Cover for a mains supply that docks to a gel tank. Coordinates in mm: x from the tank side, y from mid-length, z from the bench. Room: 88×190×75.

- Base: plate 73.5×165.5, z 3 to 5.5; pillars end at z 44, at (9,±42), (68,±75). A bulkhead up to z 65.2 shuts off a drained bay on the tank side, up to x 13 and y ±59.65, from the electronics.
- Control board: top z 53.35; screws (20.5,47), (69,38), (46,8), (26,-65), (66,-65). Screws are 2.9.
- Keypad with backing: 54×157×0.45, R6, flush with the top at z 68, centred at x 46. From its centre: keys 13×14.5 at (-14/0/14,23.5) and 42.5×16 at (0,-55); display 45×17 at (0,58.5); 3 mm lamps at (-14/0/14,46.5), (0,-41).
- Tank plugs: 15 across, y ±70, z 20.
- Lid fins: 2.4 thick, y ±57, dropping from above to z 58.5, reaching x 10.5.
- Rear: inlet 27×31 at x 47, z 35; switch 12.8×19 at x 23, z 42.

About 10 W of heat; buffer drips on top. 5,000 yearly.

One flame-retardant PC-ABS moulding with 2.5 mm walls and 0.5 degrees of draft covers everything from above, so its joint with the base is at the bottom, away from drips. A slide forms the rear openings.

The keypad lies in a recess 0.45 mm deep, which leaves 2.05 mm of roof under it. The key openings are 2 mm smaller than the keys each way, so the film is supported right up to each key's edge.

Bosses hang from the ceiling to both sets of screws, cored to 2.3 mm. Those for the base stop at z 44, about a third of the way down, so neither moulding needs a full-height post.

The fin slots are 3.2 mm wide at the top, which leaves the fins about 0.4 mm on each side. A 2 mm lip round each one makes drops fall into the base's drained bay instead of creeping along the ceiling. Arches 16.6 mm wide, open at the bottom, clear the plugs. Nine slots high in the rear wall let warm air out.

The model, in CadQuery:

```python
"""Shell."""

import math

import cadquery as cq

DRAFT, WALL = 0.5, 2.5
TOP = 68  # tank rim and module top
SIDES = (1, -1)  # rear (black, minus) and front (red, plus)
PLUG_Y = 70
PLUG_Z = 20
FIN_Y = 57
FIN_Z = 58.5
SHROUD_D = 15
MOD_W, MOD_L, RIM_Z, DOCK_R, CORNER_R, EDGE_R = 79, 171, 1, 4.5, 13, 1.5
CEILING = TOP - WALL
SLOT_W, SLOT_END, SLOT_Z = 3.2, 12, FIN_Z - 1.5
LIP_T, LIP_H = 1, 2  # drip lip under each slot
ARCH_W = SHROUD_D + 1.6
PANEL_X, PANEL_W, PANEL_L, PANEL_R = 46, 54, 157, 6
FILM = 0.254  # stock 0.010 inch film
EMBOSS = 0.8
KEY_R = 2.5
KEY_PITCH = 14
BACKING = 0.2
PANEL_Z = TOP - FILM
BACKING_Z = PANEL_Z - BACKING
KEYS = [(i * KEY_PITCH, 23.5, 13, 14.5) for i in (-1, 0, 1)] + [(0, -55, 42.5, 16)]  # set, minus, plus, run
KEY_HOLES = [(x, y, w - 2, l - 2) for x, y, w, l in KEYS]
LAMPS = [(i * KEY_PITCH, 46.5) for i in (-1, 0, 1)] + [(0, -41)]  # volt, mA, time, run
LAMP_D, FILM_GAP, PANEL_PLAY = 3, 0.2, 0.5  # room under the film and round lamps and display
WINDOW_Y = 58.5
GLASS_W = 45
GLASS_L = 17
INLET_X, INLET_Z, INLET_W, INLET_H = 47, 35, 27, 31
ROCKER_X = 23
ROCKER_Z = 42
ROCKER_W = 19
ROCKER_H = 12.8
VENT_W, VENT_PITCH, VENT_Z = 2, 5, 58.5
BOSS_D = 6.5
PILOT_D = 2.3
PILLAR_Z = 44
PILLARS = [(x, s * y) for x, y in ((9, 42), (68, 75)) for s in SIDES]
CONTROL_HOLES = [(20.5, 47), (69, 38), (PANEL_X, 8), (PANEL_X - 20, -65), (PANEL_X + 20, -65)]
KEY_SWITCH_H = 15
CONTROL_TOP = PANEL_Z + EMBOSS - FILM_GAP - KEY_SWITCH_H


def module_plan(inset=0):
    return (
        cq.Sketch()
        .rect(MOD_W - 2 * inset, MOD_L - 2 * inset)
        .vertices("<X")
        .fillet(DOCK_R - inset)
        .reset()
        .vertices(">X")
        .fillet(CORNER_R - inset)
        .reset()
    )


def module_block(inset, top, edge_r):
    return (
        cq.Workplane("XY", origin=(MOD_W / 2, 0, RIM_Z))
        .placeSketch(module_plan(inset))
        .extrude(top - RIM_Z, taper=DRAFT)
        .faces(">Z")
        .edges()
        .fillet(edge_r)
    )


def fin_slots():
    return (
        cq.Workplane("XY", origin=(0, 0, TOP))
        .pushPoints([(0, s * FIN_Y) for s in SIDES])
        .rect(2 * SLOT_END, SLOT_W)
        .extrude(SLOT_Z - TOP, taper=DRAFT)
    )


def plug_arches():
    height = PLUG_Z + ARCH_W / 2
    foot = (ARCH_W + 1) / 2
    head = foot - height / math.tan(math.radians(88.5))
    return (
        cq.Workplane("YZ")
        .polyline(
            [
                (PLUG_Y - foot, 0),
                (PLUG_Y + foot, 0),
                (PLUG_Y + head, height),
                (PLUG_Y - head, height),
            ]
        )
        .close()
        .extrude(2 * WALL, both=True)
        .edges("|X and >Z")
        .fillet(ARCH_W / 2 - 0.5)
        .mirror("XZ", union=True)
    )


def rear_openings(reach=WALL + 1):
    y = MOD_L / 2 - WALL - 1
    inlet = (
        cq.Workplane("XZ", origin=(INLET_X, y, INLET_Z))
        .rect(INLET_W + 0.3, INLET_H + 0.3)
        .extrude(-reach)
    )
    rocker = (
        cq.Workplane("XZ", origin=(ROCKER_X, y, ROCKER_Z))
        .rect(ROCKER_H + 0.3, ROCKER_W + 0.3)
        .extrude(-reach)
    )
    vents = (
        cq.Workplane("XZ", origin=(MOD_W / 2, y, VENT_Z))
        .rarray(VENT_PITCH, 1, 9, 1)
        .slot2D(8, VENT_W, 90)
        .extrude(-reach)
    )
    return inlet.union(rocker).union(vents)


def panel_pocket(x, y, w, l, r, depth):
    return (
        cq.Workplane("XY", origin=(PANEL_X + x, y, TOP))
        .rect(w, l)
        .extrude(-depth)
        .edges("|Z")
        .fillet(r)
    )


shell = module_block(0, TOP, EDGE_R).cut(module_block(WALL, CEILING, 0.8))

for places, end in ((PILLARS, PILLAR_Z), (CONTROL_HOLES, CONTROL_TOP)):  # cored bosses
    bosses = (
        cq.Workplane("XY", origin=(0, 0, CEILING))
        .pushPoints(places)
        .circle(BOSS_D / 2)
        .extrude(end - CEILING, taper=DRAFT)
    )
    pilots = (
        cq.Workplane("XY", origin=(0, 0, end))
        .pushPoints(places)
        .circle(PILOT_D / 2)
        .extrude(CEILING - end, taper=DRAFT)
    )
    shell = shell.union(bosses).cut(pilots)

shell = shell.cut(panel_pocket(0, 0, PANEL_W + 0.6, PANEL_L + 0.6, PANEL_R + 0.3, TOP - BACKING_Z))

# openings under the keypad
shell = shell.cut(
    panel_pocket(0, WINDOW_Y, GLASS_W + 2 * PANEL_PLAY, GLASS_L + 2 * PANEL_PLAY, 0.5, WALL)
)
lamps = (
    cq.Workplane("XY", origin=(PANEL_X, 0, TOP))
    .pushPoints(LAMPS)
    .circle(LAMP_D / 2 + PANEL_PLAY)
    .extrude(-WALL)
)
shell = shell.cut(lamps)
for x, y, w, l in KEY_HOLES:
    shell = shell.cut(panel_pocket(x, y, w, l, KEY_R, WALL))

lips = (
    cq.Workplane("XY", origin=((WALL + SLOT_END + LIP_T) / 2, 0, CEILING))
    .pushPoints([(0, s * FIN_Y) for s in SIDES])
    .rect(SLOT_END + LIP_T - WALL, SLOT_W + 2 * LIP_T)
    .extrude(-LIP_H)
)
shell = shell.union(lips)

result = shell.cut(fin_slots()).cut(plug_arches()).cut(rear_openings())
```
